Inside a robot's wrist this shaft takes torque from a spur gear to a bevel pinion, 4.9 N m at peak and up to 3,400 rpm, in an oil bath. Distances run along it from the bevel gears' apex: the pinion (bore 10 mm, mean pitch radius 12.5, teeth centred at 25) sits from 22 to 47; two bearings of 20 mm bore sit from 74 to 90 and from 114 to 130; the spur gear (bore 17 mm, 37 long) sits from 131 to 168. Both gears have standard hub keyways and may have no play, the bearing nearer the pinion takes thrust away from the apex, and the housing leaves 38 mm across between pinion and bearings. 1,500 are needed a year.

Every seat has to run true to the others, so I turn the shaft from tempered 42CrMo4, mill the keyways and grind all seats together. It is 146 mm long.

The diameters fall from a 24 mm collar to both ends, so each part slides on from its own side. The collar fills the space from 47 to 74 mm: the pinion bears on one face, the first bearing on the other. The gear seats are ground 0.02 mm over the bores and the bearing seat 0.01, which takes out the play.

The pinion's seat is the weak place. With its keyway, 1.8 mm deep, I count it as 8.2 mm round: 4.9 N m gives 45 MPa in torsion. The tooth force of 390 N, 22 mm from the collar, adds roughly 160 MPa in bending, before its smaller thrust and radial shares. Tempered steel carries that at peak torque. The pinion's 14 mm key sees 58 MPa.

CAD program (build123d, mm):

```python
"""Axis 5 side shaft."""

import math
from collections import namedtuple
from build123d import *

WAYS = {"+X": Vector(1, 0, 0), "-X": Vector(-1, 0, 0), "+Y": Vector(0, 1, 0), "-Y": Vector(0, -1, 0), "+Z": Vector(0, 0, 1), "-Z": Vector(0, 0, -1)}
Flat = namedtuple("Flat", "way at width height over", defaults=(12,))  # over: how much may stand above it
Seat = namedtuple("Seat", "way at d depth cored edge", defaults=(0, 0))  # cored: the hole that is there before; edge: lead-in of a fit
Recess = namedtuple("Recess", "way at d depth hub")
PITCH = {3: 0.5, 4: 0.7, 5: 0.8, 6: 1, 8: 1.25, 10: 1.5, 12: 1.75, 16: 2}
CORE = {3: 2.5, 4: 3.3, 5: 4.2, 6: 5, 8: 6.8, 10: 8.5, 12: 10.2, 16: 14}
KEY = {9: (3, 3, 1.8), 10: (3, 3, 1.8), 12: (4, 4, 2.5), 15: (5, 5, 3), 17: (5, 5, 3), 24: (8, 7, 4), 30: (8, 7, 4), 32: (10, 8, 5)}  # DIN 6885 by shaft: width, height, depth in the shaft
TIGHT = 0.02
SNUG = 0.01


def facing(way, at=(0, 0, 0)):
    """The place at a point whose z looks along way."""
    return Plane(origin=Vector(at), x_dir=(0, 1, 0) if "X" in way else (1, 0, 0), z_dir=WAYS[way]).location


Spur = namedtuple("Spur", "teeth width bore hub hub_l")  # teeth from z = 0 up, the hub below
IDLER_RIB = 1.5  # between its two bearings, whose inner rings are shut in between the pin's shoulder and the forearm's flange
SPUR = {"wheel 1": Spur(112, 24, 72, 0, 0), "pinion 1": Spur(28, 26, 32, 48, 30),
        "wheel 4": Spur(73, 16, 42, 0, 0), "pinion 4": Spur(29, 17, 15, 32, 39),
        "wheel 5": Spur(70, 16, 30, 0, 0), "pinion 5": Spur(32, 17, 15, 32, 14),
        "centre 5": Spur(38, 16, 30, 0, 0), "centre 6": Spur(38, 16, 15, 0, 0), "idler": Spur(23, 16, 28 - SNUG, 36, IDLER_RIB), "side": Spur(19, 16, 17, 26, 21)}
WRIST_FACE = -170  # from the wrist centre
BEARING = {"6001": (12, 28, 8), "6002": (15, 32, 9), "3004": (20, 42, 16), "61906": (30, 47, 9), "NU1910": (50, 72, 12)}  # both rings are pressed, so all have clearance C3
Keyway = namedtuple("Keyway", "shaft start end")  # along z, on the +x side; start and end are the cutter's centres
SIDE_SHOULDER = -74
PINION_BORE, PINION_HUB, PINION_BACK, PINION_SEAT = 10, 24, {5: 47, 6: 71}, 25  # back: from the apex
SIDE_L = -WRIST_FACE - 2
SIDE_KEYWAY = Keyway(17, SIDE_L - 32.5, SIDE_L - 4.5)
PINION_KEYWAY = {n: Keyway(PINION_BORE, back - 18, back - 4) for n, back in PINION_BACK.items()}


def outline(points, radius=0, plane=Plane.XY):
    """A face through the points, with all corners rounded, or those whose point names a radius."""
    with BuildSketch(plane) as sketch:
        with BuildLine():
            Polyline(*(p[:2] for k, p in enumerate(points) if math.dist(p[:2], points[k - 1][:2]) > 1e-6), close=True)
        make_face()
        for x, y, r in (p for p in points if len(p) == 3):
            fillet(sketch.vertices().sort_by_distance((x, y, 0))[0], r)
        if radius:
            fillet(sketch.vertices(), radius)
    return sketch.sketch


def belt(circles, plane=Plane.XY):
    """The face that a band round the circles (x, y, radius) encloses."""
    lines = []
    for a in circles:
        for b in circles:
            if (gap := math.dist(a[:2], b[:2])) > abs(a[2] - b[2]):
                angle = (math.atan2(b[1] - a[1], b[0] - a[0]) - math.acos((a[2] - b[2]) / gap)) % math.tau
                reach = lambda c: c[0] * math.cos(angle) + c[1] * math.sin(angle) + c[2]
                if all(reach(c) < reach(a) + 1e-6 for c in circles):
                    lines.append((angle, a, b))
    lines.sort()
    on = lambda c, angle: (c[0] + c[2] * math.cos(angle), c[1] + c[2] * math.sin(angle))
    with BuildSketch(plane) as sketch:
        with BuildLine():
            for (angle, a, b), (then, _, _) in zip(lines, lines[1:] + lines[:1]):
                Line(on(a, angle), on(b, angle))
                ThreePointArc(on(b, angle), on(b, angle + (then - angle) % math.tau / 2), on(b, then))
        make_face()
    return sketch.sketch


def turned(*profile):
    """The solid that a profile of (radius, z) sweeps about z."""
    with BuildPart() as part:
        revolve(outline(profile, plane=Plane.XZ), Axis.Z)
    return part.part


def stepped(outside, inside=(), edge=0.5):
    """A turned profile from steps (diameter, from z, to z) that follow each other upward, with its end edges chamfered."""
    def side(steps, way):
        points = [(d / 2, z) for d, *span in steps for z in span]
        (r0, z0), (r1, z1) = points[0], points[-1]
        return [(r0 - way * edge, z0), (r0, z0 + edge), *points[1:-1], (r1, z1 - edge), (r1 - way * edge, z1)]
    return (*side(outside, 1), *(side(inside, -1)[::-1] if inside else ((0, outside[-1][2]), (0, outside[0][1]))))


def ring(d, bore, z0, z1):
    return turned((bore / 2, z0), (d / 2, z0), (d / 2, z1), (bore / 2, z1))


def cutters(feature):
    """The solids that a machined feature takes away."""
    if isinstance(feature, Flat):
        return [facing(feature.way, feature.at) * Pos(-feature.width / 2, -feature.height / 2) * Solid.make_box(feature.width, feature.height, feature.over)]
    r, depth = feature.d / 2, feature.depth
    if isinstance(feature, Recess):
        return [facing(feature.way, feature.at) * ring(feature.d, feature.hub, -depth, 0)]
    if isinstance(feature, Seat):
        return [facing(feature.way, feature.at) * turned((0, 0), (r + feature.edge, 0), (r, -feature.edge), (r, -depth), (0, -depth))]
    mouth = [(feature.sunk[0] / 2, 0), (feature.sunk[0] / 2, -feature.sunk[1]), (r, -feature.sunk[1] or r - feature.sunk[0] / 2)] if feature.sunk else [(r, 0)]
    floor = [(0, -depth - r * math.tan(math.radians(31)) * (feature.kind == "ream to point"))]
    if feature.kind == "tap":
        core, deep = CORE[feature.d] / 2, depth + 2 * PITCH[feature.d]
        floor = [(core, -depth), (core, -deep), (0, -deep - core * math.tan(math.radians(20)))]
    tool = turned((0, 0), *mouth, (r, -depth), *floor)
    return [facing(feature.way, p) * tool for p in feature.points]


def keyway(slot):
    """The keyway of a shaft, DIN 6885."""
    w, _, deep = KEY[slot.shaft]
    with BuildPart() as part:
        extrude(belt([(0, slot.start, w / 2), (0, slot.end, w / 2)], Plane.YZ.offset(slot.shaft / 2 - deep)), deep + 1, (1, 0, 0))
    return part.part


def machined(profile, *features):
    """A turned piece with holes or keyways."""
    with BuildPart() as part:
        add(turned(*profile))
        for feature in features:
            add(keyway(feature) if isinstance(feature, Keyway) else cutters(feature), mode=Mode.SUBTRACT)
    return part.part


def side_steps(axis):
    """A side shaft from its pinion's seat to its spur gear's; the pinion's apex is the origin."""
    back, step = PINION_BACK[axis], SIDE_L - SPUR["side"].width - SPUR["side"].hub_l
    return [(PINION_BORE + TIGHT, back - PINION_SEAT, back), (PINION_HUB, back, -SIDE_SHOULDER), (BEARING["3004"][0] + SNUG, -SIDE_SHOULDER, step), (SIDE_KEYWAY.shaft + TIGHT, step, SIDE_L)]


axis = 5

result = machined(stepped(side_steps(axis)), PINION_KEYWAY[axis], SIDE_KEYWAY)
```
